We need a wear lining for the inside of a plastic cover on a robot arm. A greased cable harness sweeps under the cover's flat ceiling each time the elbow bends, and would in time rub through it.

The ceiling's outline wraps three circles: Ø102 at the elbow axis, which is the origin, and two of Ø6 at (−197, −18) and (−197, 49). It is 35.2 mm above the casting that the cover sits on. A cable guide under it stands 32 mm high and must not touch the lining. The cover is ABS, with a closed outer face that customers see and wipe. The harness presses with only a few newtons. We build 500 arms a year.

This is a flat sheet that follows the ceiling's outline. It stays about 1.7 mm inside it all round, so it drops in without trimming.

Its thickness comes from the gap over the cable guide: 35.2 − 32 = 3.2 mm. A 2.5 mm sheet leaves 0.7 mm and still gives plenty to wear.

PET is harder and slides better than the ABS behind it. Laser cutting suits a flat outline of about 248 mm length, and needs no tool at this volume. Nothing may show outside, so the plate has no holes; transfer tape holds it to the ceiling.

The part in FreeCAD (millimetres):

```python
"""Arm glide plate."""

import FreeCAD as App
import Part
from FreeCAD import Vector
from math import asin, atan2, cos, hypot, pi, sin

GLIDE_T = 2.5
GLIDE_MARGIN = 2.5
ARM_COVER = dict(outline=[(-231, -18, 24), (0, 0, 72), (-231, 49, 24)], low=(0, 2), back=(1, 0),
                 rows=[(0, 0, 0), (12, 1.2, 7), (23, 3.6, 16), (31, 8, 24), (36, 14, 30), (38, 20, 34)])


def arcs(outline, inset=0):
    """Start, middle and end of the arc on each circle of an outline."""
    circles = [(u, v, r - inset) for u, v, r in outline]
    heading = [atan2(b[1] - a[1], b[0] - a[0]) + asin((a[2] - b[2]) / hypot(b[0] - a[0], b[1] - a[1]))
               for a, b in zip(circles, circles[1:] + circles[:1])]
    found = []
    for k, (u, v, r) in enumerate(circles):
        turn = (heading[k] - heading[k - 1]) % (2 * pi)
        angles = [heading[k - 1] + turn * share for share in (0, 0.5, 1)]
        found.append([Vector(u + r * sin(a), v - r * cos(a), 0) for a in angles])
    return found


def loop(outline, inset=0):
    bends = arcs(outline, inset)
    edges = []
    for bend, following in zip(bends, bends[1:] + bends[:1]):
        edges += [Part.Arc(*bend).toShape(), Part.LineSegment(bend[2], following[0]).toShape()]
    return Part.Wire(edges)


def drawn_back(cover, back):
    du, dv = cover["back"]
    return [(u + du * back * (k in cover["low"]), v + dv * back * (k in cover["low"]), r)
            for k, (u, v, r) in enumerate(cover["outline"])]


def glide_plate(cover):
    """Lines the top of a cover, where the harness sweeps."""
    _, inset, back = cover["rows"][-1]
    profile = Part.Face(loop(drawn_back(cover, back), inset + GLIDE_MARGIN))
    return profile.extrude(Vector(0, 0, GLIDE_T))


result = glide_plate(ARM_COVER)
Part.show(result)
```
